This tray stores four LTO cartridges (102 x 105.4 x 21.5 mm, 200 g, one corner cut 7.5 mm, the others rounded 1.5 mm) on the left of a rackmount autoloader and slides out to the front; 4,000 a year. Measured left from the centreline, y back from the rack posts and z up from the underside, a robot reaches in at 106, with cartridges at z 18.5 and y 88, 203, 318 and 433; a groove from 122.5 to 125.3 with its floor at z 8.5 and its walls up to z 11.5 guides it, the unit's floor is at z 1, side wall at 219, cover at z 42.8 with a bead from 113 to 119 that hangs to z 40.8, and end stop at y 496. A 3 mm thick pawl at y 310, z 9.5, reaching out to 125.8, locks it against 150 N, and must also hold it part-open with one cartridge clear of the panel's face at y −20. The panel and the steel wall behind it end at 100.6. Its front is screwed on at 143 and 183, y 7; each slot gets a detent on two 2.5 mm pegs, at 160.4 and 169.4, 57.5 mm before the slot's centre, and a sensor prism on one such peg, at 129, 57.5 mm behind it, and must refuse a reversed cartridge.

One PC-ABS moulding does all of this, but to refuse a reversed cartridge it needs a longer steel wall behind the panel. A 2 mm deck carries four slots 106.4 mm wide, which leaves 0.5 mm on each side of a cartridge. Short lips 0.5 mm above the cartridges keep them down, and windows through the deck under each lip let the mould open without slides.

Two runners hang below: one 2.2 mm thick for the groove, tapered at its rear end to find it, and one that slides on the floor. Cross ribs stiffen the deck between them.

The pawl drops into a notch in the inner runner. The first slot ends at y 141.2, so it clears the panel's face after 161.2 mm; a second notch 165 mm behind the first gives that stop with 3.8 mm to spare.

A diagonal block, 12 mm high, fills the cartridge's cut corner. A full corner can't pass it, so a reversed cartridge stands out into the aisle. The block alone doesn't refuse it: pushed to the front of its slot it stands out only 5.6 mm, to 100.4, and the panel's edge at 100.6 catches 0.2 mm of it, less than the groove's 0.3 mm of side play. The block already fills the cut and can't grow, so the designer of the steel wall behind the panel is asked to take that wall out to 105 on this side. The last slot sets this size: its cartridge meets the wall when the magazine's rear end is only 11 mm in, short of the groove. There the magazine can lie 3 mm further out, against the unit's side wall, which brings the cartridge to 103.4. The wall still catches 1.6 mm of it, and with the magazine in its groove stays 0.7 mm clear of a cartridge that lies right.

The model, in CadQuery:

```python
"""Left magazine. Drawn with x to the left of the centreline; the last line mirrors it, so the finished part lies at negative x."""

import math

import cadquery as cq

HEIGHT = 43.6
T = 1
COVER_T = 0.8
WALL = 2
ROOF = HEIGHT - COVER_T
PILOT = 2.3
CORNER_R, RIB_R, SHUT_OFF = WALL / 2, WALL / 4, 3.5  # mouldings: inside corners, roots of ribs, lean where steel shuts on steel
POCKET_X = 163
TONGUE_Y = 7
TONGUE_SCREWS = (POCKET_X - 20, POCKET_X + 20)
TAPE_L = 102
TAPE_W = 105.4
TAPE_H = 21.5
TAPE_CORNER = 7.5
SLOT_PLAY, SLOT_PITCH, FIRST_SLOT = 0.5, 115, 88
SLOTS = [FIRST_SLOT + k * SLOT_PITCH for k in range(4)]
AISLE, DECK, MAG_L, MAG_TOP, MAG_OUT, RUNNER, MAG_WALL, LEAD_IN = 106, 18.5, 496, ROOF - 0.4, 216, 122.8, 2.2, 4
SLOT_HALF, SLOT_BACK = TAPE_W / 2 + SLOT_PLAY, AISLE + TAPE_L
LIP_X, LIP_Z, MAILSLOT = (138, 158), DECK + TAPE_H + SLOT_PLAY, 165
DETENT_X = 174.4
DETENT_PEGS = (-14, -5)
INSERT_X = 129
PEG = 2.5
RAIL_TOP = 8.5
TRACK_H = 3
LATCH_AT = (111, 270)
PAWL = 40
CATCH = 3
SIDES = (1, -1)  # along y: back, front


def block(x0, x1, y0, y1, z0, z1, draft=0):
    """A block from level z0 to z1; it narrows by the draft on the way."""
    return (
        cq.Workplane(origin=((x0 + x1) / 2, (y0 + y1) / 2, z0))
        .rect(x1 - x0, y1 - y0)
        .extrude(z1 - z0, taper=draft)
    )


def bevel(x0, x1, *points):
    """The outline (y, z) from x0 to x1, to cut away."""
    return cq.Workplane("YZ", origin=(x0, 0, 0)).polyline(points).close().extrude(x1 - x0)


def lip_cores():
    """The windows through the deck under each lip; they lean on their three open sides."""
    core = block(LIP_X[0] - 2, LIP_X[1] + 2, SLOT_HALF - 8, SLOT_PITCH, DECK - WALL, LIP_Z, SHUT_OFF).intersect(
        block(AISLE, MAG_OUT, 0, SLOT_HALF + 0.5, DECK - WALL, LIP_Z, 0.5)
    )
    return [half.translate((0, c, 0)) for c in SLOTS for half in (core, core.mirror("XZ"))]


under, outer = DECK - WALL, SLOT_HALF + WALL
notch, last = LATCH_AT[1] + PAWL + 1.2, SLOTS[-1] + outer

body = (
    cq.Workplane(origin=(AISLE, 0, under))
    .box(MAG_OUT - AISLE, MAG_L, WALL, centered=False)
    .edges("|Y and <X and >Z")
    .chamfer(1.5)
)

# runners
for x, foot in ((RUNNER, RAIL_TOP), (MAG_OUT - MAG_WALL, T)):
    runner = (
        cq.Workplane(origin=(0, 0, under))
        .polyline([
            (x, 0),
            (x + MAG_WALL, 0),
            (x + MAG_WALL, MAG_L - LEAD_IN),
            (x + MAG_WALL - 0.5, MAG_L),
            (x + 0.5, MAG_L),
            (x, MAG_L - LEAD_IN),
        ])
        .close()
        .extrude(foot - under, taper=0.5)
    )
    body = body.union(runner).cut(
        bevel(x, x + MAG_WALL, (MAG_L - 2 * LEAD_IN, foot), (MAG_L, foot), (MAG_L, foot + LEAD_IN))
    )

# ribs
for y in (18, *[c + s * 38 for c in SLOTS for s in SIDES]):
    body = body.union(block(RUNNER + 1, MAG_OUT - 1, y - 0.8, y + 0.8, under, RAIL_TOP + TRACK_H + 0.8, 0.5))

# screw bosses
boss_h = 5.5
for x in TONGUE_SCREWS:
    boss = cq.Solid.makeCone(
        3, 3 - boss_h * math.tan(math.radians(0.5)), boss_h, cq.Vector(x, TONGUE_Y, under), cq.Vector(0, 0, -1)
    )
    body = body.union(cq.Workplane(obj=boss))
body = body.cut(
    cq.Workplane(origin=(0, 0, under - boss_h))
    .pushPoints([(x, TONGUE_Y) for x in TONGUE_SCREWS])
    .circle(PILOT / 2)
    .extrude(boss_h + WALL)
)

# roots of the runners, ribs and bosses
body = body.edges(
    cq.selectors.BoxSelector((AISLE + 0.1, 0.1, under - 0.05), (MAG_OUT - 0.1, MAG_L - 0.1, under + 0.05))
).fillet(RIB_R)

for y in (notch, notch + MAILSLOT):  # the left one also stops with its first slot clear of the bezel: the mailslot
    # also clears the pawl's tip of the rib
    body = body.cut(block(RUNNER - 1, RUNNER + CATCH + 1.5, y - 17, y, RAIL_TOP, under - 3, 0.5))

# back wall and the wall by the last slot
body = (
    body.union(block(SLOT_BACK, SLOT_BACK + MAG_WALL, SLOTS[0] - outer - WALL, MAG_L, DECK, MAG_TOP, 0.5))
    .union(block(INSERT_X + 3, INSERT_X + 3 + WALL, last - 1, MAG_L, DECK, MAG_TOP, 0.5))
    .cut(bevel(AISLE, MAG_OUT, (last, MAG_TOP), (MAG_L, MAG_TOP - LEAD_IN), (MAG_L, MAG_TOP)))  # leads in under the cover
)

# the slots' walls and lips
lip = block(*LIP_X, SLOT_HALF - 6, SLOT_HALF + 1, LIP_Z, MAG_TOP)
for s in SIDES:
    end = DETENT_X + 13 if s < 0 else SLOT_BACK + 1  # one wall leaves room for the detent's nose
    wall = (
        cq.Workplane(origin=(0, 0, DECK))
        .polyline([(121, SLOT_HALF + 0.8), (127, SLOT_HALF), (end, SLOT_HALF), (end, outer), (121, outer)])
        .close()
        .extrude(MAG_TOP - DECK, taper=0.5)
        .union(lip)
    )
    if s < 0:
        wall = wall.mirror("XZ")
    for c in SLOTS:
        body = body.union(wall.translate((0, c, 0)))

# where the slots' walls meet the back wall
body = body.edges(
    cq.selectors.BoxSelector((SLOT_BACK - 1, SLOTS[0], DECK + 2), (SLOT_BACK + 1, last + 1, MAG_TOP - 3))
).fillet(CORNER_R)

# fills the cut corner: a cartridge that lies wrong stands out into the aisle
key_points = [(1, TAPE_CORNER - 1.5), (-TAPE_CORNER + 1.5, -1), (-TAPE_CORNER - 1, -1), (1, TAPE_CORNER + 1)]
key = (
    cq.Workplane(origin=(0, 0, DECK))
    .polyline([(SLOT_BACK + u, SLOT_HALF - v) for u, v in key_points])
    .close()
    .extrude(12, taper=0.5)
)
for c in SLOTS:
    body = body.union(key.translate((0, c, 0)))

# roots of the walls on the deck
body = body.edges(
    cq.selectors.BoxSelector((AISLE + 2, TONGUE_Y + 5, DECK - 0.05), (MAG_OUT - 0.1, MAG_L - 0.1, DECK + 0.05))
).fillet(RIB_R)

# openings and peg holes in the deck
opening = block(135, 196, -32, 32, under, DECK).edges("|Z").fillet(8)
pegs = (
    cq.Workplane(origin=(0, 0, under))
    .pushPoints([(INSERT_X, SLOT_PITCH / 2), *[(DETENT_X + d, -SLOT_PITCH / 2) for d in DETENT_PEGS]])
    .circle((PEG + 0.1) / 2)
    .extrude(WALL)
)
for c in SLOTS:
    body = body.cut(opening.translate((0, c, 0))).cut(pegs.translate((0, c, 0)))

for core in lip_cores():
    body = body.cut(core)

result = body.mirror("YZ")
```
